After winding, each slot of our motor's stator has to be shut toward the rotor, and the coils on its two sides belong to different phases of a 325 V supply, so they must be kept apart. Please design the piece that does both. There are twelve slots a motor, 36,000 pieces a year.

From the motor's axis, along poles set 30° apart: the shoes' undersides lie at 44 mm and the yoke's flats at 55 mm. Poles are 10 mm wide, shoes alternately 12.07 and 16.44 mm. A film liner takes 0.35 mm off every face, play included. The coils begin at 45 mm, and a lane 3 mm wide stays free between them. The stack is 144 mm long and its liners stand out 3 mm at each end. The piece goes in from the end, past finished coils, and the winding reaches 120 °C before the motor cuts out.

Shutting the mouth and parting two coils are jobs for one T-shaped strip. Its section is constant, so it is cut to length from an extruded PET profile, which insulates without a coating.

The two wings are 0.6 mm thick and fill the room between the lined shoes and the coils. They slope with the shoes, which stand 30° to each other, and reach to 0.2 mm from the lined pole flanks. That puts them 0.5 mm under the narrow shoe and 2.7 mm under the wide one, so the wedge cannot fall into the bore.

The web is 1 mm thick and stands in the middle of the 3 mm lane, with 1 mm free on each side for sliding it in. It ends 0.3 mm short of the liner at the slot's bottom. The length of 150 mm matches the liners, so the phases stay parted beyond the iron.

CAD program (CadQuery, mm):

```python
"""Slot wedge. Its wings lie behind the shoes and shut the slot; its web stands in the free lane between the coils of two phases."""

import math
import cadquery as cq

STACK_L = 144
POLES, POLE_W, SHOE_U, YOKE_U = 12, 10, 44, 55
LINER_T = 0.25
LINER_PLAY = 0.05
LINER_OUT = 3
LINER_L = STACK_L + 2 * LINER_OUT
LINED = LINER_T + 2 * LINER_PLAY  # from the iron to the wire
WEDGE_T, WEDGE_WEB = 0.6, 1


def polar(r, angle):
    return r * math.cos(math.radians(angle)), r * math.sin(math.radians(angle))


def turn(point, angle):
    c, s = polar(1, angle)
    return (point[0] * c - point[1] * s, point[0] * s + point[1] * c)


def mirrored(corners):
    return [(u, -v) for u, v in corners]


under, tip, w = SHOE_U + LINED, POLE_W / 2 + LINED + 0.2, WEDGE_WEB / 2
c, s = polar(1, 180 / POLES)
root, end = (under + WEDGE_T - w * s) / c, (YOKE_U - LINED) / c - 0.3
near = [turn(p, -180 / POLES) for p in [(under, tip), (under + WEDGE_T, tip)]]
side = [*near, (root, -w), (end, -w)]

wedge = cq.Workplane("XY").polyline([(under / c, 0), *side, *mirrored(side)[::-1]]).close().extrude(LINER_L)

# wing tips, then the root and end of the web, then the ridge under the wings
wedge = wedge.edges("|Z").filter(lambda e: abs(e.Center().y) > 2 * w).fillet(0.2)
wedge = wedge.edges("|Z").filter(lambda e: abs(abs(e.Center().y) - w) < 1e-3).fillet(0.4)
wedge = wedge.edges("|Z").filter(lambda e: abs(e.Center().y) < 1e-3).fillet(2)

result = wedge
```
